The encoder lead of a servo motor leaves through a small cap that holds down its rubber seal. The metal seat underneath is the datum for height, and the lead's upright axis for length, with forward toward the shaft. The lead is 5.8 mm across. Its seal has a flange 12.5 mm square, with corners rounded to 3.2 mm, and 1.2 mm thick on the seat, and a sleeve 7.6 mm across at the bottom, 7.4 mm at the top and 6.6 mm high. The flange wants a squeeze of 0.25 mm. Under it a metal flange 9.6 mm square, crimped to the lead, lies flush in the seat, and the cap must hold it down when the lead is pulled. Four M2 x 8 screws stand 8.5 mm either side of the middle, 1 and 16 mm forward, and may enter the metal by 3 mm. The seat is 22.4 mm wide and runs from 24.5 mm forward to 11 mm back, where its corners are cut off by 4 mm; another cap begins 26 mm forward. Height is free to 20 mm. We need 10,000 a year.

This cap is seen on the finished motor and must press evenly, so it is a stiff, glossy moulding in flame-retardant polycarbonate with 1.4 mm side walls and a 1.6 mm top.

The plate is 22 mm wide and 5 mm high, which puts the 8 mm screws 3 mm into the metal. Underneath it is hollow, with four round bosses that carry the screws straight down to the seat.

Round the lead a block 13.4 mm square ends 0.95 mm above the seat. It reaches past the edge of the seal's flange and squeezes it by 0.25 mm. A ring groove 0.8 mm wide splits the block into two walls, which avoids a thick lump that would sink. The inner wall stands over the lead's metal flange and holds it down through the rubber.

The bore narrows from 7.6 to 7.0 mm, so it closes the sleeve on the lead, most of all at its top. A collar 10.4 mm across rises to 8 mm to leave a 1.4 mm roof over the rubber. Outer walls have 1° of draft from the rim, where the mould parts.

The part in build123d (millimetres):

```python
"""Encoder cap."""

from functools import cache
from build123d import *

SCREW = {2: (0.4, 1.6, 2.2, 4, 1.6), 2.5: (0.45, 2.05, 2.7, 5, 2.1), 3: (0.5, 2.5, 3.4, 5.6, 2.4)}
CAP_W = 22
CAP_WALL = 1.4
PLASTIC_DRAFT = 1
BOSS_D = 4
SQUEEZE = 0.25
GRIP = 0.2
LID_H, LID_FRONT, LID_CORNER, LID_REAR, LID_NOSE_W = 5, -24, 4, 9, 9
LID_SCREW_X, LID_SCREW_YS = 8.5, (-16, -1)
LID_SCREWS = [(x, y) for x in (-LID_SCREW_X, LID_SCREW_X) for y in LID_SCREW_YS]
LID_COLLAR_D, LID_COLLAR_H, LID_RIB_W, LID_RIB_H = 10.4, 3, 6.6, 0.5
ENCODER_LEAD_D = 5.8
BUSH_D = 7.4
BUSH_H = 6.6
BUSH_FLANGE_T = 1.2
LID_BOSS_W, LID_BOSS_R, LID_BOSS_WALL, LID_BOSS_GAP = 13.4, 4.5, 1, 0.8


def figure(points, plane=Plane.XY):
    """A closed figure; a third number rounds that corner."""
    with BuildSketch(plane) as sketch:
        with BuildLine():
            Polyline([p[:2] for p in points], close=True)
        make_face()
        for x, y, r in (p for p in points if len(p) == 3):
            fillet(sketch.vertices().sort_by_distance((x, y, 0))[0], r)
    return sketch.sketch


def half_section(points):
    return figure(points, Plane.XZ)


def lid_plan():
    right = [(CAP_W / 2, LID_FRONT, 1.8), (CAP_W / 2, LID_CORNER, 2.5), (LID_NOSE_W / 2, LID_REAR, 5)]
    return figure(right + [(-p[0], *p[1:]) for p in right[::-1]])


def lid_room():
    with BuildPart() as room:
        with BuildSketch():
            add(lid_plan())
            offset(amount=-CAP_WALL)
        extrude(amount=LID_H - CAP_WALL - 0.2, taper=PLASTIC_DRAFT)
    return room.part


LID_TOP = LID_H + LID_COLLAR_H


@cache
def encoder_cap_outside():
    with BuildPart() as body:
        extrude(lid_plan(), amount=LID_H, taper=PLASTIC_DRAFT)
        fillet(body.edges().group_by(Axis.Z)[-1], 0.4)
        with BuildSketch(Plane.XY.offset(LID_H)):
            with Locations((0, (LID_FRONT + 3) / 2)):
                RectangleRounded(LID_RIB_W, -LID_FRONT - 3, 1.5)
        extrude(amount=LID_RIB_H, taper=40)
        revolve(half_section([(0, LID_H), (LID_COLLAR_D / 2 + 0.5, LID_H), (LID_COLLAR_D / 2, LID_H + 0.6, 1), (LID_COLLAR_D / 2 - 0.9, LID_TOP, 0.8), (0, LID_TOP)]), Axis.Z)
    return body.part


seat = BUSH_FLANGE_T - SQUEEZE
with BuildPart() as cap:
    add(encoder_cap_outside())
    # Hollow underside with four screw bosses, and a double wall that presses the seal's flange on the lead's metal flange and round it on the seat
    add(lid_room(), mode=Mode.SUBTRACT)
    with BuildSketch():
        with Locations(*LID_SCREWS):
            Circle(BOSS_D / 2 + 0.1)
    extrude(amount=LID_H - 1, taper=-PLASTIC_DRAFT)
    with BuildSketch(Plane.XY.offset(seat)):
        RectangleRounded(LID_BOSS_W, LID_BOSS_W, LID_BOSS_R)
    extrude(amount=LID_H - 1 - seat, taper=-PLASTIC_DRAFT)
    groove = BUSH_D / 2 + 0.1 + LID_BOSS_WALL
    revolve(half_section([(groove, seat), (groove + LID_BOSS_GAP, seat), (groove + LID_BOSS_GAP - 0.05, LID_H - CAP_WALL - 0.2), (groove + 0.05, LID_H - CAP_WALL - 0.2)]),
            Axis.Z, mode=Mode.SUBTRACT)
    revolve(half_section([(0, seat), (BUSH_D / 2 + 0.1, seat), (BUSH_D / 2 - GRIP, BUSH_H),
                          (ENCODER_LEAD_D / 2 + 0.15, BUSH_H), (ENCODER_LEAD_D / 2 + 0.1, LID_TOP), (0, LID_TOP)]), Axis.Z, mode=Mode.SUBTRACT)
    with BuildSketch(Plane.XY.offset(LID_H)):
        with Locations(*LID_SCREWS):
            Circle(SCREW[2][2] / 2)
    extrude(amount=-LID_H, taper=-PLASTIC_DRAFT / 2, mode=Mode.SUBTRACT)

result = cap.part
```
